Every rod of a delta robot swings on two ball joints. This part is the ball and its mounting, screwed into a cast aluminium arm or platform.
- Datum: the seat face, at least 18 across. An M10 thread, 16 deep, lies below it.
- Ball centre 25 above the seat
- Ball 19, running in a plastic liner that reaches past its equator; the socket tilts up to 39° from square
- Rod force up to 820 N, reversing, across the stud's axis at the ball's centre
- Wash water and cleaning agents; the joint has no boot
- When the ball is worn, the stud is changed with a spanner
- 3,600 a year

The ball must be hard and must not rust, so the stud is turned from tempered 420 bar. The ball is hardened, then ball and neck are ground in one pass and the piece is passivated.

The neck is the weak place. At 9.5 it leaves the socket its 39°. It flares toward the collar with a radius of 16 and meets the ball with one of 1.5, so the neck itself has no sharp corner. The foot of the flare does meet the collar's top in a corner, but there the stud is 14.5 thick and sees only 820 × 20 / 299 mm³ = 55 MPa. The stress peaks just inside the flare, 13.4 from the ball's centre and 9.75 thick: 820 × 13.4 / 91 mm³ = 121 MPa, reversing. The tempered bar endures about 280.

A collar of 17 by 5 sits on the seat face and has flats of 15 for the spanner. An undercut of 7.8 below it lets the M10 thread run out, so the collar seats fully. The collar must also be tight: under a loose one the undercut's lower end, 28 from the ball's centre, would carry 820 × 28 / 46.6 mm³ = 493 MPa, more than the bar endures. The stud is therefore tightened to 25 N m, which clamps the collar with about 12 kN; some 7.3 kN keep it from lifting at its edge.

The part in build123d (millimetres):

```python
"""Ball stud."""

import math
from collections import namedtuple
from build123d import *

Turned = namedtuple("Turned", "outside inside", defaults=((),))  # (diameter, z) or (diameter, z, radius of the arc that ends there, negative if hollow), z rising
STANDING = (Align.CENTER, Align.CENTER, Align.MIN)


def sin(angle):
    return math.sin(math.radians(angle))


def cos(angle):
    return math.cos(math.radians(angle))


def stepped(start, *steps, edge=0.5, bore=False):
    """Outline of a stepped shaft or bore from (diameter, end) steps, with a lead-in chamfer on each edge that stands out."""
    side, points, low = -1 if bore else 1, [], start
    for k, (d, high) in enumerate(steps):
        rises = [side * (d - steps[j][0]) / 2 if 0 <= j < len(steps) else 9 for j in (k - 1, k + 1)]
        first, last = (edge if rise >= 1.5 * edge else 0 for rise in rises)
        points += [(d - 2 * side * first, low)] * bool(first) + [(d, low + first), (d, high - last)] + [(d - 2 * side * last, high)] * bool(last)
        low = high
    return points


STUD_REACH = 25
BALL_D = 19
NECK_D = 9.5
STUD_COLLAR = (17, 5)
STUD_FLATS = 15
NECK_FOOT, NECK_R, BALL_BLEND = 14.5, 16, 1.5  # the neck runs into flare and ball without a corner; the flare's foot meets the collar's top in one
BLEND_ANGLE = math.degrees(math.asin((NECK_D / 2 + BALL_BLEND) / (BALL_D / 2 + BALL_BLEND)))
NECK_Z = STUD_COLLAR[1] + math.sqrt(NECK_R**2 - (NECK_R - (NECK_FOOT - NECK_D) / 2) ** 2), STUD_REACH - (BALL_D / 2 + BALL_BLEND) * cos(BLEND_ANGLE)
STUD_SHANK = [(8, -14), (10, -13), (10, -3), (7.8, -3), (7.8, -0.8), (9.4, 0), *stepped(0, STUD_COLLAR, edge=0.3)]
BALL_STUD = Turned([*STUD_SHANK, (NECK_FOOT, STUD_COLLAR[1]), (NECK_D, NECK_Z[0], -NECK_R), (NECK_D, NECK_Z[1]),
                    (BALL_D * sin(BLEND_ANGLE), STUD_REACH - BALL_D / 2 * cos(BLEND_ANGLE), -BALL_BLEND), (BALL_D, STUD_REACH, BALL_D / 2), (0, STUD_REACH + BALL_D / 2, BALL_D / 2)])


def half_section(turned):
    """The face that revolves about z into a turned piece."""
    outside, inside = list(turned.outside), list(turned.inside)
    axis = [(0, z) for d, z, *_ in (outside[-1], outside[0]) if d]
    points = outside + (inside[::-1] or axis)
    with BuildSketch(Plane.XZ) as section:
        with BuildLine():
            for a, b in zip(points, points[1:] + points[:1]):
                ends = (a[0] / 2, a[1]), (b[0] / 2, b[1])
                RadiusArc(*ends, -b[2]) if len(b) > 2 else Line(*ends)
        make_face()
    return section.sketch


with BuildPart() as stud:
    revolve(half_section(BALL_STUD), Axis.Z)
    with PolarLocations(STUD_FLATS / 2 + 5, 2):
        Box(10, 20, STUD_COLLAR[1], align=STANDING, mode=Mode.SUBTRACT)

result = stud.part
```
